- Joins a clear dome to the barrel of an underwater pipe camera, and comes off for repairs.
- Datum: the barrel's front face, z forward, all on one axis.
- Barrel: 47.5 mm outside; inside, a 45.3 mm relief from z -10 to -8.5, M45 x 0.75 from z -8.5 to -4, then a smooth 45.2 mm seal bore that opens to 46.3 mm at the face.
- Seal: O-ring 43 x 1.
- Dome: rim at z 5, M45 x 0.75 outside up to z 10, plain 45 mm beyond; bonded in for good.
- A camera carrier 40.6 mm across turns inside, up to z 7.
- Pressure: 1 bar from either side.
- The outside must run on flush from the barrel.
- Sewage, -10 to 50 °C. 200 a year.

Between a 40.6 mm carrier that turns and a 45 mm thread there are about 2 mm of wall to work with. The bore is 41.6 mm, 0.5 mm clear of the carrier all round.

The rear end screws into the barrel until a shoulder meets its face. Behind the shoulder a groove 43.7 mm across faces the 45.2 mm seal bore. That 0.75 mm gap squeezes the 1 mm O-ring by a quarter. Under the groove 1.05 mm of wall remains. Gas at 1 bar pushes with about 160 N, roughly 1 MPa there.

At the front the dome screws down onto an inner step at z 5. The mouth beyond its thread is opened to 45.3 mm and runs on to z 13, round the dome's foot. Reliefs end all threads cleanly.

At 200 a year it's a lathe job from 6061 bar, 47.5 mm outside like the barrel.

Sewage pits bare 6061, first in the crevice between the shoulder and the O-ring. So the ring is anodised all over, 20 microns thick, and sealed. About half of the film grows outward, 0.01 mm on each face. On the flanks of a 60° thread that takes four times as much from the play on the pitch diameter, so both threads are cut with 0.04 mm more. All other sizes are held over the film: beside the O-ring the ring is turned to 45.14 mm and comes out at 45.16 mm, which keeps 0.04 mm of play in the seal bore.

The barrel's face and seal bore line the same crevice, and they are bare 6061 too. The barrel's designer is asked for the same film, with the 45.2 mm bore held over it and 0.04 mm more play on the pitch diameter of its thread.

The part in CadQuery (millimetres):

```python
"""Front ring, anodised 20 microns thick and sealed; sizes are over the film. The barrel's front face, the brief's z 0, is at z = 58 here."""

import cadquery as cq

SLIDE = 0.04
BARREL_END = 58
RING_D = 47.5
RING_END = 71
RING_THREAD = 45  # both threads are cut with 0.04 more play on the pitch diameter, for the film
THREAD_Z = (49.5, 54)
RING_BORE = 41.6
SEAL_BORE = 45.2
RING_GROOVE_Z = 55.2
RING_GROOVE_D = 43.7
DOME_Z = 63
DOME_THREAD_END, THREAD_ROOM = 68, 45.3  # the dome's rim is screwed into the front ring; reliefs and the ring's mouth clear the threads
RELIEF_W = 1.5


def turned(outline):
    """An outline of (diameter, z), revolved about Z."""
    return cq.Workplane("XZ").polyline([(d / 2, z) for d, z in outline]).close().revolve(360, (0, 0, 0), (0, 1, 0))


def groove(root, outer, z, width):
    return turned([(root, z), (outer, z), (outer, z + width), (root, z + width)])


RING_Z, RING_LAND_Z = THREAD_Z[0] - 0.7, THREAD_Z[1] + 0.3
RING_OUTSIDE = [(RING_D - 0.4, RING_END), (RING_D, RING_END - 0.2), (RING_D, BARREL_END + 0.15), (RING_D - 0.3, BARREL_END), (SEAL_BORE - SLIDE, BARREL_END), (SEAL_BORE - SLIDE, RING_LAND_Z),
                (RING_THREAD, RING_LAND_Z), (RING_THREAD, RING_Z + 0.5), (RING_THREAD - 1, RING_Z)]


def ring_inside(thread):
    return [(RING_BORE, RING_Z), (RING_BORE, DOME_Z), (thread, DOME_Z), (thread, DOME_THREAD_END), (THREAD_ROOM, DOME_THREAD_END), (THREAD_ROOM, RING_END)]


ring = (
    turned(RING_OUTSIDE + ring_inside(RING_THREAD))
    .cut(groove(RING_GROOVE_D, RING_THREAD, RING_LAND_Z - RELIEF_W, RELIEF_W))
    .cut(groove(RING_GROOVE_D, SEAL_BORE, RING_GROOVE_Z, RELIEF_W))
    .cut(groove(RING_BORE, THREAD_ROOM, DOME_Z, RELIEF_W))
)

result = ring
```
